Design the floating hood over a robot vacuum's roller. Datum: floor under the robot's centre, x right, y forward, z up.

The roller is 38 across and 164 long, on an axis at y −12, z 19. At the left its drive has a boss of 18 and a plate that screws to your end face at x −86.2, at (y −4, z 43) and (12.5, 19). At the right a bearing block, 15 wide, comes in from below.

The hood lifts 6° about y −78, z 24. The drive's plate carries the left pivot. You hold the right pin, 4 × 14, from x 83, in a saddle at x 94. When down, it rests on the chassis floor, z 19, ahead of y 17.4. At the right a fixed ear of the fan's duct crosses over x 88 to 91, its underside at z 30, from y −59 to −49.

Dirt leaves rearward into a foam collar at y −79, opening 56 wide, from z 28 to 44. A removable guard closes the underside at z 13. It hooks over ledges at y 13 (x ±45, z 20) and y −37 (x ±64, z 15), and brings the duct's floor, which rises from z 13 at y −34.7 to z 28 at the collar. Roller torque peaks at 0.25 N·m. 100,000 a year.

The hood has to guide air closely, lift freely and open for cleaning. I mould it in ABS as an arch of 20.5 inside radius, 1.5 mm off the roller, with a 2 mm wall. Flanges along both sides stiffen it and, with short ribs on the front one, give the guard its ledges.

A duct grows out of the arch and narrows from 88 mm to 56 at the collar, so the air gains speed on its way. It has no floor of its own. With the guard off, an owner can reach in, and the mould can pull straight down.

Both ends are notched from below, 18.4 wide for the drive's boss and 15.3 for the bearing block, so the roller slides off the drive and drops out without tools.

The pivot is 66 mm from the roller, so 6° gives 7 mm of lift. An arm at the right grips its pin in a 3.95 hole. Ahead of y −70 the arm's top lies at z 26, so that at 6° it passes 0.9 mm under the fan duct's ear. With its top at z 27 it would reach z 30.06 at the ear's front edge, and touch just before full lift. Two noses at x ±70 rest on the chassis floor and set the lowest position. Two bosses at the left take the drive's screws. A slide forms each end, and the stepped parting faces lean.

The part in build123d (millimetres):

```python
"""Roller frame."""

import collections
import math
from build123d import *

DRAFT = 0.6
CORNER = 1
SMALL_PILOT = 1.75
SMALL_BOSS = 5.4
FLOOR_TOP = 19
PLATE = 2
ROLLER_Y = -12
ROLLER_R = 19
TUNNEL_R = 22.5
FRAME_Z, FRAME_LEFT, FRAME_RIGHT, FRAME_PIVOT, FRAME_ARM_Z = 13, -86.2, 91.2, (-78, 24), 19.8
FRAME_PIN_X = 83
REST_X = 70
FRAME_GATE = (0, -72)
MOUTH_Y, MOUTH_HALF, MOUTH_Z, MOUTH_TOP, DUCT_HALF = -78.8, 30, 28, 46, 46
DRIVE_SCREWS = ((-4, 43), (12.5, 19))
FRONT_HOOK_X = 45
FRONT_CATCH = 20
ROLLER_AT = (ROLLER_Y, ROLLER_R)


def rect(x0, x1, y0, y1, r=0):
    with BuildSketch() as sketch:
        with Locations(((x0 + x1) / 2, (y0 + y1) / 2)):
            RectangleRounded(abs(x1 - x0), abs(y1 - y0), r) if r else Rectangle(abs(x1 - x0), abs(y1 - y0))
    return sketch.sketch


def pad(at, w, h, r=0, angle=0):
    return Pos(*at) * Rot(0, 0, angle) * rect(-w / 2, w / 2, -h / 2, h / 2, r)


def disc(d, *centres):
    with BuildSketch() as sketch:
        with Locations(*(centres or [(0, 0)])):
            Circle(d / 2)
    return sketch.sketch


def polygon(*points, r=0):
    with BuildSketch() as sketch:
        with BuildLine():
            Polyline(*points, close=True)
        make_face()
        if r:
            fillet(sketch.vertices(), r)
    return sketch.sketch


def both(sketch):
    """The sketch and its image on the left side."""
    return sketch + [face if face.normal_at().Z > 0 else -face for face in sketch.mirror(Plane.YZ).faces()]


def ahead(y):
    return rect(-200, 200, y, 200)


def prism(sketch, z0, z1, draft=DRAFT, on=Plane.XY, r=0):
    """The sketch, extruded from z0 to z1 above a plane; its sides lean in by the draft on the way, and r rounds the edges at its end."""
    start, way, solids = on.offset(z0), on.z_dir * math.copysign(1, z1 - z0), []
    for face in sketch.faces():
        solid = Solid.extrude(start.location * face, way * abs(z1 - z0))
        sides = [f for f in solid.faces() if abs(f.normal_at().dot(way)) < 0.01]
        solid = solid.draft(sides, Plane(start.origin, z_dir=way), draft) if draft else solid
        solids.append(solid.fillet(r, solid.faces().sort_by(Axis(start.origin, way))[-1].edges()) if r else solid)
    return solids


def pull(sketch, z0, z1, draft=DRAFT, on=Plane.XY, mode=Mode.ADD, r=0):
    """Feature: a drafted extrusion."""
    add(prism(sketch, z0, z1, draft, on, r), mode=mode)


def cut(sketch, z0, z1, draft=DRAFT, on=Plane.XY, r=0):
    """Feature: a drafted pocket, widest at z0."""
    pull(sketch, z0, z1, draft, on, Mode.SUBTRACT, r)


def inside_corners(piece):
    """The edges at which two faces meet in a hollow angle."""
    sides = collections.defaultdict(list)
    for face in piece.faces():
        for edge in face.edges():
            sides[edge].append(face.normal_at(edge @ 0.5))
    return [edge for edge, (first, *others) in sides.items() if others and first.cross(others[0]).dot(edge % 0.5) < -0.4]


def blend(piece, radius, where=lambda at: True):
    """Feature: fillets in the inside corners that the piece has so far, or in those whose middle meets a condition."""
    fillet([edge for edge in inside_corners(piece) if where(edge @ 0.5)], radius)


def bore(d, centres, z0, z1, on=Plane.XY):
    """Feature: plain holes."""
    cut(disc(d, *centres), z0, z1, 0, on)


def pilot(d, centres, mouth, end, on=Plane.XY):
    """Feature: cored holes for thread-forming screws, a little wider at the mouth."""
    cut(disc(d + 0.1, *centres), mouth, end, DRAFT, on)


def tunnel(radius):
    """An arch over the roller, seen from the side."""
    return (disc(2 * radius, ROLLER_AT) & ahead(ROLLER_R)) + polygon((ROLLER_Y - radius - 0.1, FRAME_Z), (ROLLER_Y + radius + 0.1, FRAME_Z), (ROLLER_Y + radius, ROLLER_R), (ROLLER_Y - radius, ROLLER_R))


def notch_from_below(width):
    return disc(width, ROLLER_AT) + polygon((ROLLER_Y - width / 2 - 0.1, FRAME_Z), (ROLLER_Y + width / 2 + 0.1, FRAME_Z), (ROLLER_Y + width / 2, ROLLER_R), (ROLLER_Y - width / 2, ROLLER_R))


RAMP_Y, LEDGE = ROLLER_Y - TUNNEL_R - 0.2, TUNNEL_R + 2.5


def duct_plan(inset, past=0):
    flare = (DUCT_HALF - MOUTH_HALF) / (ROLLER_Y - MOUTH_Y)
    rear = MOUTH_HALF - inset - flare * past
    return polygon((-DUCT_HALF + inset, ROLLER_Y), (DUCT_HALF - inset, ROLLER_Y), (rear, MOUTH_Y - past), (-rear, MOUTH_Y - past))


def duct_room(inset, past=0):
    """The suction duct from the roller to the mouth: its outside, or with an inset its inside."""
    roof = ROLLER_R + TUNNEL_R - 0.6 - inset
    side = polygon((ROLLER_Y, FRAME_Z), (RAMP_Y, FRAME_Z), *([(MOUTH_Y - past, FRAME_Z)] if inset else [(MOUTH_Y, MOUTH_Z)]), (MOUTH_Y - past, MOUTH_TOP - inset), (ROLLER_Y, roof))
    return prism(duct_plan(inset, past + 1), FRAME_Z, MOUTH_TOP + 1)[0] & prism(side, -60, 60, 0, Plane.YZ)[0]


(top_y, top_z), (front_y, front_z) = DRIVE_SCREWS
with BuildPart() as frame:
    pull(tunnel(TUNNEL_R), FRAME_LEFT, FRAME_RIGHT, 0, Plane.YZ)
    pull(rect(FRAME_LEFT, FRAME_RIGHT, ROLLER_Y - LEDGE, ROLLER_Y + LEDGE), FRAME_Z, FRAME_Z + PLATE, 0)
    blend(frame, CORNER)
    cut(rect(-DUCT_HALF + 4, DUCT_HALF - 4, -50, RAMP_Y), FRAME_Z, FRAME_Z + PLATE + CORNER, 0)
    add(duct_room(0))
    pull(disc(5, FRAME_GATE), MOUTH_TOP - 1.5, MOUTH_TOP + 0.3)
    # Right pivot arm, low enough ahead of its pin to pass under the fan duct's ear at full lift
    arm = prism(rect(FRAME_RIGHT - 3, FRAME_RIGHT + 5, FRAME_PIVOT[0] - 4.5, ROLLER_Y) + rect(FRAME_PIN_X - 1.8, FRAME_RIGHT, FRAME_PIVOT[0] - 4.5, FRAME_PIVOT[0] + 4.5), FRAME_Z, 30)[0]
    side = polygon((-90, FRAME_ARM_Z), (ROLLER_Y - LEDGE - 0.4, FRAME_ARM_Z), (ROLLER_Y - LEDGE, FRAME_Z), (ROLLER_Y, FRAME_Z), (ROLLER_Y, 26), (-70, 26), (-73, 28.5), (-90, 28.5))
    add(arm & prism(side, 70, FRAME_RIGHT, 0, Plane.YZ)[0])
    # Two noses that rest on the chassis's floor
    nose = polygon((5, FRAME_Z), (ROLLER_Y + LEDGE, FRAME_Z), (ROLLER_Y + LEDGE + 0.4, FLOOR_TOP), (19.4, FLOOR_TOP), (19.3, FLOOR_TOP + 3.5), (5, 32))
    add([rib & prism(nose, -90, 90, 0, Plane.YZ)[0] for rib in prism(both(pad((REST_X, 12), 2.8, 20)), FRAME_Z, 35)])
    # Ribs that the guard's front hooks catch on
    pull(both(Sketch() + [rect(FRONT_HOOK_X + dx - 0.8, FRONT_HOOK_X + dx + 0.8, ROLLER_Y + TUNNEL_R - 1, ROLLER_Y + LEDGE) for dx in (-2, 2)]), FRAME_Z + PLATE, FRONT_CATCH, 0)
    # Bosses for the gear plate
    for (y, z), foot in zip(DRIVE_SCREWS, (top_z - 6, FRAME_Z)):
        boss = disc(SMALL_BOSS, (y, z)) + polygon((y - 2.9, foot), (y + 2.9, foot), (y + 2.7, z), (y - 2.7, z))
        add(prism(boss, FRAME_LEFT, FRAME_LEFT + 12, 0, Plane.YZ)[0] & prism(rect(-100, FRAME_LEFT + 10, -50, 50), FRAME_Z, 50)[0])
    # Room of the roller, and of the duct
    add(prism(tunnel(TUNNEL_R - 2), -100, 100, 0, Plane.YZ)[0] & prism(rect(FRAME_LEFT + 2, FRAME_RIGHT - 2, -50, 50), FRAME_Z, 50)[0], mode=Mode.SUBTRACT)
    blend(frame, CORNER, lambda at: math.dist((at.Y, at.Z), ROLLER_AT) < TUNNEL_R - 1)
    add(duct_room(2, 1), mode=Mode.SUBTRACT)
    blend(frame, CORNER, lambda at: at.Y < RAMP_Y - 5 and 10 < abs(at.X) < DUCT_HALF and at.Z > MOUTH_Z)
    cut(notch_from_below(18.4), FRAME_LEFT, FRAME_LEFT + 3, 0, Plane.YZ)
    cut(notch_from_below(15.3), FRAME_RIGHT - 4, FRAME_RIGHT, 0, Plane.YZ)
    pilot(SMALL_PILOT, DRIVE_SCREWS, FRAME_LEFT, FRAME_LEFT + 8, Plane.YZ)
    bore(3.95, [FRAME_PIVOT], FRAME_PIN_X, FRAME_RIGHT, Plane.YZ)

result = frame.part
```
